A hydraulic motor turns a mower's rope drum through a gear pair, and this is the driving gear. From the motor's face, its 16 mm shaft with a 5 mm key runs from a shoulder at 6.5 mm to its end at 26 mm. The drum carries an internal gear of module 2.5 with 51 teeth, between 17.8 and 27.3 mm from that face, on an axis 42.5 mm from the shaft's; a flange closes it at 27.3. Motor and gear go in together through a 62 mm hole. The rope pulls 1,500 N at a 56 mm radius. Duty is slow and occasional, with grass and dust about. One per machine: 300 a year.

The centre distance fixes the tooth count: 51 - 2 × 42.5 / 2.5 = 17. That is also about the fewest teeth a standard hob cuts without undercutting them.

The rope puts 84 N·m on the drum and 28 N·m on the pinion, or 1,320 N at the teeth. The teeth run from 15 to 26 mm, which stops 1.3 mm short of the flange and leaves 8.2 mm in mesh. By the Lewis formula that gives about 210 MPa, so the gear is C45, turned and hobbed.

Behind the teeth a 30 mm hub rests on the shaft's shoulder. It has room for an M5 set screw, which keeps the gear from sliding off, while a broached keyway carries the torque. The tip diameter, 47.5 mm, passes the 62 mm hole easily.

The part in FreeCAD (millimetres):

```python
"""Pinion."""

import FreeCAD as App
import Part
from FreeCAD import Vector
from math import acos, cos, degrees, pi, radians, sin, tan

KEYWAY, KEY_PLAY = {5: (3, 2.3), 6: (3.5, 2.8), 8: (4, 3.3)}, 0.07  # DIN 6885: depth in shaft and hub; the hub is D10
MOTOR_NOSE, MOTOR_END = 6.5, 26  # the shaft's shoulder and end
GEAR_M = 2.5
PINION_TEETH = 17


def polar(r, angle):
    return Vector(r * cos(radians(angle)), r * sin(radians(angle)), 0)


def keyway(d, width, z0, z1):
    top = d / 2 + KEYWAY[width][1]
    across = width + KEY_PLAY
    return Part.makeBox(top, across, z1 - z0, Vector(0, -across / 2, z0))


def gear(module, teeth, tip, root, backlash, z0, z1):
    """Involute teeth of 20 degrees, one of them on the x axis; tip and root are in modules."""
    r = module * teeth / 2
    base, top, low = r * cos(radians(20)), r + tip * module, r - root * module
    involute = lambda at: tan(acos(base / at)) - acos(base / at)
    half = lambda at: degrees((pi * module / 2 - backlash) / (2 * r) + involute(r) - involute(max(at, base)))
    step = 360 / teeth
    points = [polar(low, -half(low))]
    for k in range(teeth):
        a = step * k
        flank = lambda at, s: polar(at, a + s * half(at))
        points += [
            flank((low + r) / 2, -1), flank(r, -1),
            flank((r + top) / 2, -1), flank(top, -1),
            polar(top, a), flank(top, 1),
            flank((r + top) / 2, 1), flank(r, 1),
            flank((low + r) / 2, 1), flank(low, 1),
            polar(low, a + step / 2), polar(low, a + step - half(low)),
        ]
    points[-1] = points[0]
    arcs = [Part.Arc(*points[i:i + 3]).toShape() for i in range(0, len(points) - 1, 2)]
    profile = Part.Face(Part.Wire(arcs))
    return profile.extrude(Vector(0, 0, z1 - z0)).translated(Vector(0, 0, z0))


pinion = (
    Part.makeCylinder(30 / 2, 15 - MOTOR_NOSE, Vector(0, 0, MOTOR_NOSE))
    .fuse(gear(GEAR_M, PINION_TEETH, 1, 1.25, 0.15, 15, MOTOR_END))
    .cut(Part.makeCylinder(16 / 2, MOTOR_END))
    .cut(keyway(16, 5, 0, MOTOR_END))
    .cut(Part.makeCylinder(5 / 2, 16, Vector(0, 0, 10.75), Vector(0, 1, 0)))
    .removeSplitter()
)

result = pinion
Part.show(result)
```
